- Closes one end of a round vacuum chamber in which wafers are heated clean, and lets the wafer tunnel in.
- Butts against the chamber's shell: 406.4 mm outside, 4.76 mm wall, edge cut square.
- A tunnel tube, 203.2 mm outside, enters on the shell's axis. The shell is 480 mm long and has such an end on each side; a track runs through both, so the two openings must be in line.
- Room: 114 mm along the axis from the shell's edge, where the back of a 305 mm flange begins.
- Load: air on the ring between tube and shell, π × (203.2² - 101.6²) × 0.101 = 9.8 kN, and the thrust of the tube, which the air on the tunnel's closed far end pushes inward, π × 101.6² × 0.101 = 3.3 kN; together 13.1 kN.
- 5e-11 mbar inside; baked at 150 °C; welded and cleaned as one vessel.
- Make eight a year.

A flat ring would have to carry the 13.1 kN by bending. This end is a shallow cone instead, rising 28 mm between the shell's radius and the tube's, so much of the load runs along the sheet. Away from the edges the hoop stress is about 0.101 × 203 / (4.76 × sin 15.4°) = 16 MPa.

A rounded corner, 45 mm outside radius, joins the cone to a short straight rim. It spreads the bending there and lets the sheet flow over the former. The rim has the shell's diameter and its 4.76 mm wall, so the two edges butt without a step.

It is spun from 304L, as eight a year justify only a simple former. The 203.5 mm opening is bored after both ends are welded on, in one line through the chamber, so the shrinkage of the welds between ends and shell can't set the track askew. The welds of the tubes, and of the ports that follow in the shell, still can, so both tubes are held in line on one bar until all of these are welded in. An opening of the tube's own diameter would leave it no gap to enter by, so it is bored 0.3 mm larger than the tube measures; the 203.5 mm is for a tube of just 203.2 mm. At 80 mm high the end leaves 34 mm to the flange.

CAD program (build123d, mm):

```python
"""Prep dished end."""

from functools import cache
from build123d import *

TUNNEL_R = 203.2 / 2
PREP_R = 203.2
PREP_WALL = 4.76
PREP_DISH = 80
SS = "stainless steel 304L"
BRIGHT = "stainless steel"
HERE = Pos(0, 0, 0)


def outline_of(points, plane=Plane.XY):
    """A closed outline; a third number rounds that corner."""
    with BuildSketch(plane) as outline:
        with BuildLine():
            Polyline(*[p[:2] for p in points], close=True)
        make_face()
        for x, y, r in (p for p in points if len(p) == 3):
            fillet(outline.vertices().sort_by_distance((x, y, 0))[0], r)
    return outline.sketch


def turned(profile, *at, mode=Mode.ADD):
    """Revolves a closed (radius, z) profile."""
    with BuildPart() as body:
        revolve(outline_of(profile, Plane.XZ), Axis.Z)
    with Locations(*(at or [HERE])):
        add(body.part, mode=mode)


PIECES = {}


def listed(**entry):
    """Enters make_<piece> in the parts list under its own name."""
    def enter(function):
        folder = function.__name__.removeprefix("make_")
        words = " ".join(w.upper() if w in ("a", "b") or w[:2] == "cf" else w.capitalize() if w[1:2].isdigit() else w for w in folder.split("_"))
        make = cache(function)
        make.title = words[0].upper() + words[1:]
        PIECES[make.title] = entry if "bought" in entry else {"folder": folder, **entry}
        return make
    return enter


def made(material=SS, finish=BRIGHT, **more):
    return listed(material=material, finish=finish, **more)


PREP_KNUCKLE, PREP_CROWN = 45, 28
PREP_OPENING_R = TUNNEL_R + 0.15                # bored 0.3 larger than the tube measures, so that it can enter
PREP_DISH_INSIDE = [(PREP_OPENING_R, PREP_DISH - 4.9), (PREP_R - PREP_WALL, PREP_DISH - PREP_CROWN - 3.6, PREP_KNUCKLE - PREP_WALL), (PREP_R - PREP_WALL, 0)]


@made()
def make_prep_dished_end():
    with BuildPart() as p:
        turned([(PREP_R, 0), (PREP_R, PREP_DISH - PREP_CROWN, PREP_KNUCKLE), (PREP_OPENING_R, PREP_DISH), *PREP_DISH_INSIDE])
    return p.part


result = make_prep_dished_end()
```
